It covers a floor robot's right drive wheel and holds down the wheel's swing arm. Datum: x outward from the robot's centreline, y forward from the axle, z up from the chassis seat, level with the axle. Sizes in mm.

- Tyre 68 across, x = 97 to 114.
- Arm pivot at y = 55, z = 0: journals 27.4 across inboard of x = 96, 7 across outboard of x = 131. The chassis has the lower half bearings.
- Gearbox x = 115 to 130.5, radius 21 round the axle. Stop it after 0.7 of rise, under 15 N, and at 27 degrees of drop, where the rear of its horn (x = 120 to 123) reaches y = 46.5.
- Anchor a spring: 12 N, x = 121.5, z = 33.2, coils ending at y = -23.8.
- Drop switch: holes at x = 113.5 and 120, y = 40.4, base at z = 23.3.
- Chassis bosses: (122, -41.6), (135.8, 6), (89.8, 72.5).
- Chassis wheel well, on whose rim the part stands: x = 96 to 130.9, y = -35.5 to 70.2, its outer front corner cut off from (130.9, 62.4) to (125, 70.2).
- Shell ceiling at z = 40.
- Dust, hair. 100,000 a year.

One ABS moulding does the work of fender, bearing cap, stops and spring anchor. Split at the pivot's height, it leaves the mould without slides.

The roof's underside is at z = 21.7, so the gearbox, 21 mm in radius, meets it after 0.7 mm of rise. Over the tyre an arch of 35.5 mm radius, centred 0.7 mm above the axle, leaves 1.5 mm round the raised wheel. Its top is at 37.8 mm, under the 40 mm ceiling. The half bearings are 27.7 and 7.3 mm across, for 0.3 mm of play.

The horn passes through a slot 4 mm wide, and the slot's rear end at y = 46.5 is the drop stop.

A screw on a boss 6.4 mm thick holds the spring's hook, 9.9 mm above the roof. The boss's root sees 12 x 9.9 = 119 N mm, about 5 MPa, low enough for a lasting load on ABS. A rib 18 mm long, toward the pull, takes part of it. A boss and a pin seat the switch, and three ears 3 mm thick take the screws.

The part in FreeCAD (millimetres):

```python
"""Right wheel housing. z is up from the floor here, so the chassis seat, the brief's z = 0, lies at z = 34."""

import math
import FreeCAD as App
import Part
from FreeCAD import Vector

SKIN = 2.5  # lid, outer walls and the chassis' walls
THIN = 1.6  # gearboxes and inner pieces
DRAFT = 0.6  # degrees
THIN_COVE = 0.8
LEAD_IN = 0.3
PILOT_D = 2.05
CLEAR_D = 2.9
TOP_Z = 79
DECK_Z = TOP_Z - SKIN  # the shell's deck, on which the lid lies
CEILING_Z = DECK_Z - SKIN
ARM_X = 115
PIVOT_Y = 55
AXLE_Z = 34
RISE = 0.7  # travel that is left while the robot stands on its mop, so that the cloth takes the weight that the springs don't
WHEEL_D = 68
TAIL_R = 21
SLEEVE_D, STUB_D = 27.4, 7  # the two journals of the pivot
HORN_Z = (5, 8)
HORN_BACK = -8.5
WELL = [(96, -35.5), (130.9, -35.5), (130.9, 62.4), (125, 70.2), (96, 70.2)]
HOUSING_SCREWS = [(122, -41.6), (135.8, 6), (89.8, 72.5)]
HOUSING_ROOF_Z, HOUSING_EAR = AXLE_Z + TAIL_R + RISE, 3
ANCHOR_Y = -27
ANCHOR_Z = 66.7
ANCHOR_D = 6.4
SPRING_X = ARM_X + sum(HORN_Z) / 2
DROP_SWITCH = (116.7, PIVOT_Y + HORN_BACK - 6.1, HOUSING_ROOF_Z + THIN)
SWITCH_PITCH = 6.5
FAR = 200  # clear of everything


def inset(length, draft=DRAFT):
    """How far a drafted face leans in over a length."""
    return length * math.tan(math.radians(draft))


def rounded(points, r, z, by=0):
    """A wire at height z through anticlockwise points, with corners of radius r, grown by an amount."""
    corners = [Vector(x, y, z) for x, y in points]
    normals = []
    for a, b in zip(corners, corners[1:] + corners[:1]):
        along = (b - a).normalize()
        normals.append(Vector(along.y, -along.x, 0))
    arcs = []
    for corner, m, n in zip(corners, normals[-1:] + normals[:-1], normals):
        centre = corner - (m + n) * (r / (1 + m.dot(n)))
        start = math.atan2(m.y, m.x)
        circle = Part.Circle(centre, Vector(0, 0, 1), r + by)
        arcs.append(Part.ArcOfCircle(circle, start, start + m.getAngle(n)).toShape())
    edges = []
    for arc, following in zip(arcs, arcs[1:] + arcs[:1]):
        a = arc.valueAt(arc.LastParameter)
        b = following.valueAt(following.FirstParameter)
        edges += [arc, Part.LineSegment(a, b).toShape()]
    return Part.Wire(edges)


def slot(a, b, width, z):
    """A slot's wire at height z around the centres a and b of its ends."""
    a, b = Vector(a[0], a[1], z), Vector(b[0], b[1], z)
    u = (b - a).normalize() * (width / 2)
    n = Vector(-u.y, u.x, 0)
    return Part.Wire([
        Part.LineSegment(a - n, b - n).toShape(),
        Part.Arc(b - n, b + u, b + n).toShape(),
        Part.LineSegment(b + n, a + n).toShape(),
        Part.Arc(a + n, a - u, a - n).toShape(),
    ])


def block(x0, x1, y0, y1, start, end):
    """A drafted block, widest at start."""
    wires = []
    for z, i in ((start, 0), (end, inset(end - start))):
        points = [(x0 + i, y0 + i), (x1 - i, y0 + i), (x1 - i, y1 - i), (x0 + i, y1 - i), (x0 + i, y0 + i)]
        wires.append(Part.makePolygon([Vector(x, y, z) for x, y in points]))
    return Part.makeLoft(wires, True, True)


def well(end, by=0):
    """The drafted well up to end, grown by an amount."""
    return Part.makeLoft([rounded(WELL, 1.2, AXLE_Z, by), rounded(WELL, 1.2, end, by - inset(end - AXLE_Z))], True, True)


def peg(d, start, end, x, y, draft=DRAFT):
    """An upright drafted peg, widest at start."""
    length = abs(end - start)
    return Part.makeCone(d / 2, d / 2 - inset(length, draft), length, Vector(x, y, start), Vector(0, 0, math.copysign(1, end - start)))


def bore(d, mouth, floor, x, y):
    """An upright hole with its lead-in, a 45 degree chamfer at the mouth."""
    lead_in = peg(d + 2 * LEAD_IN, mouth, mouth + math.copysign(LEAD_IN + 0.05, floor - mouth), x, y, 45)
    return peg(d, mouth, floor, x, y).fuse(lead_in)


def axle(d, y, z, x0, x1):
    """A cylinder along x."""
    cylinder = Part.makeCylinder(d / 2, x1 - x0)
    cylinder.Placement = App.Placement(Vector(x0, y, z), App.Rotation(Vector(0, 1, 0), 90))
    return cylinder


def slab(z0, z1):
    return Part.makeBox(2 * FAR, 2 * FAR, z1 - z0, Vector(-FAR, -FAR, z0))


roof, ears = HOUSING_ROOF_Z, HOUSING_SCREWS

fender_room = block(WELL[0][0], ARM_X + 0.4, -45, 45, AXLE_Z, CEILING_Z)
fender_room = fender_room.common(axle(WHEEL_D + 3, 0, AXLE_Z + RISE, -FAR, FAR))
fender_room = fender_room.common(slab(roof - 1, CEILING_Z))
fender_room = fender_room.makeFillet(THIN_COVE, [e for e in fender_room.Edges if e.CenterOfMass.z > roof])  # the two arches

housing = block(WELL[0][0] - 1.7, ARM_X + 2.1, -45, 45, AXLE_Z, CEILING_Z)
housing = housing.common(axle(WHEEL_D + 3 + 2 * THIN, 0, AXLE_Z + RISE, -FAR, FAR))
housing = housing.common(slab(roof, CEILING_Z))
housing = housing.fuse(well(roof + THIN, 1.8)).removeSplitter()
fender_foot = Vector(ARM_X + 2, 0, roof + THIN)
housing = housing.makeFillet(THIN_COVE, [e for e in housing.Edges if (e.CenterOfMass - fender_foot).Length < 0.5])

ear_outlines = [
    slot(ears[0], (ears[0][0], ears[0][1] + 3), 7, AXLE_Z),
    slot((ears[1][0] - 3, ears[1][1]), ears[1], 7, AXLE_Z),
    rounded([(86.5, 69.2), (97, 69.2), (97, 75.8), (86.5, 75.8)], 2.5, AXLE_Z),
]
for outline in ear_outlines:
    housing = housing.fuse(Part.Face(outline).extrude(Vector(0, 0, HOUSING_EAR)))
housing = housing.removeSplitter()

well_room = well(roof)
well_room = well_room.makeFillet(THIN_COVE, [e for e in well_room.Edges if e.CenterOfMass.z > roof - 0.01])
housing = housing.cut(well_room)
housing = housing.cut(fender_room).removeSplitter()

# The half bearings of the wheel arm
housing = housing.cut(axle(SLEEVE_D + 0.3, PIVOT_Y, AXLE_Z, WELL[0][0] - 2.6, WELL[0][0] + 1))
housing = housing.cut(axle(STUB_D + 0.3, PIVOT_Y, AXLE_Z, WELL[1][0] - 1, WELL[1][0] + 2.6))

for x, y in ears:
    housing = housing.cut(Part.makeCylinder(CLEAR_D / 2, HOUSING_EAR, Vector(x, y, AXLE_Z)))

# the horn's slot; its rear end is the drop stop
housing = housing.cut(Part.makeBox(HORN_Z[1] - HORN_Z[0] + 1, 69.4 - PIVOT_Y - HORN_BACK, THIN, Vector(ARM_X + HORN_Z[0] - 0.5, PIVOT_Y + HORN_BACK, roof)))

housing = housing.fuse(peg(ANCHOR_D, roof + 0.5, ANCHOR_Z, SPRING_X, ANCHOR_Y))
housing = housing.fuse(block(SPRING_X - 0.7, SPRING_X + 0.7, ANCHOR_Y, ANCHOR_Y + 18, roof + 0.5, roof + 6.5))  # takes the spring's pull off the boss's root
housing = housing.removeSplitter()
housing = housing.cut(bore(PILOT_D, ANCHOR_Z, roof + THIN, SPRING_X, ANCHOR_Y))

# A boss for the screw in the switch's inner hole, and a pin for its outer hole
switch_x, switch_y, switch_z = DROP_SWITCH
housing = housing.fuse(peg(4.4, roof + 0.5, switch_z - 6, switch_x - SWITCH_PITCH / 2, switch_y))
housing = housing.cut(bore(1.6, switch_z, switch_z - 4.8, switch_x - SWITCH_PITCH / 2, switch_y))
housing = housing.fuse(Part.makeCylinder(1.9 / 2, 3, Vector(switch_x + SWITCH_PITCH / 2, switch_y, switch_z - 0.5)))

result = housing.removeSplitter()
Part.show(result)
```
